Change gears on a hobbing machine set how many teeth it cuts. Two of them must turn together, side by side, on a fixed steel stud; a second such stud carries a single reversing gear.
- The stud's journal is 15.94 mm in diameter and 58.2 mm long, between a collar and a head, both 38 mm across. Oil comes out of it near mid-length.
- The gears occupy 0 to 28 and 30 to 58 mm from the inner end, and must not touch each other.
- They are steel, with 30 mm bores and keyways for an 8 × 7 mm key, 22 mm long. The same gears also fit other shafts.
- The pair passes on about 33 N m at 320 rpm. Tooth forces together press on the stud with up to 1 kN.
- Operators swap the gears for each job and oil the stud by hand; the room is otherwise dry.
- Build 60 a year.

Gears that also fit other shafts can't have bearings in their bores, so the sleeve does both jobs: outside it is a shaft end, inside it is the bearing. Made of CuSn12, it runs directly on the steel stud and needs no separate bush.

Each gear gets a 29.98 mm seat, 28 mm long, with its own key seat. A 38 mm collar, 2 mm wide, separates them and gives each a shoulder to stand against. Either gear slides off its own end. The total of 58 mm leaves 0.2 mm of end play on the stud.

The 16 mm bore spreads 1 kN over 16 × 58 mm, about 1.1 MPa, which is light for hand-oiled bronze. At the key, 33 N m gives 2,200 N on a side 4 mm deep and 14 mm long: 39 MPa. Under the key seats 3 mm of wall remains.

It is turned and reamed from bar, and the two key seats are milled in line.

The part in build123d (millimetres):

```python
"""Stud sleeve."""

from build123d import *

ARBOR_D = 31.75
FEED_WHEEL = (4, 32, 28, 128)
GEAR_W = 28
STUB_D = 30
STUD_D = 16
WHEEL_SEAT = (60.08, FEED_WHEEL[2] / 2)  # a feed worm wheel is shrunk on it
KEYS = {28: (8, 7, 4, 3.3), 30: (8, 7, 4, 3.3), 38: (10, 8, 5, 3.3), 40: (12, 8, 5, 3.3), 60: (18, 11, 7, 4.4), 70: (20, 12, 7.5, 4.9),
        ARBOR_D: (6.35, 6.35, 3.5, 3.1), WHEEL_SEAT[0]: (10, 8, 5, 3.3)}  # DIN 6885: wide, high, deep in shaft and in hub
SLIP = 0.02
STUB_SEAT = STUB_D - SLIP
CUT = Mode.SUBTRACT


def outline(corners, plane=Plane.XY):
    """A sketch through corners (u, v) or (u, v, radius)."""
    with BuildSketch(plane) as sketch:
        turn = sum(p[0] * q[1] - q[0] * p[1] for p, q in zip(corners, corners[1:] + corners[:1]))
        Polygon(*[c[:2] for c in (corners if turn > 0 else corners[::-1])], align=None)
        for u, v, r in (c for c in corners if len(c) == 3):
            fillet(sketch.vertices().sort_by_distance((u, v, 0))[0], r)
    return sketch.sketch


def turned(profile, place=Location(), mode=Mode.ADD):
    """A profile (radius, z), revolved about the z of a place."""
    add(revolve(outline(profile, Plane.XZ), Axis.Z, mode=Mode.PRIVATE).moved(place), mode=mode)


def stepped(start, steps, bore=0, place=Location(), mode=Mode.ADD, edge=1, lead=0):
    """Diameters (d, up to z) from start on, with a chamfer at both ends and a lead-in at each shoulder."""
    edge, points = edge if mode == Mode.ADD else 0, []
    for k, (d, end) in enumerate(steps):
        begin = steps[k - 1][1] if k else start
        first = edge if k == 0 else lead * (steps[k - 1][0] < d)
        last = edge if k == len(steps) - 1 else lead * (steps[k + 1][0] < d)
        points += [(d / 2 - first, begin), (d / 2, begin + first), (d / 2, end - last), (d / 2 - last, end)]
    turned(list(dict.fromkeys([(bore / 2, start), *points, (bore / 2, steps[-1][1])])), place, mode)


def key_seat(d, z, long, side=1):
    wide, high, deep, _ = KEYS[d]
    with BuildSketch(Plane.YZ.offset(side * (d / 2 - deep))) as seat:
        with Locations((0, z)):
            SlotOverall(long, wide, rotation=90)
    extrude(seat.sketch, side * high, mode=CUT)


with BuildPart() as sleeve:
    stepped(0, [(STUB_SEAT, GEAR_W), (38, GEAR_W + 2), (STUB_SEAT, 2 * GEAR_W + 2)], STUD_D, edge=0.5)
    for z in (GEAR_W / 2, 1.5 * GEAR_W + 2):
        key_seat(STUB_D, z, 22)

result = sleeve.part
```
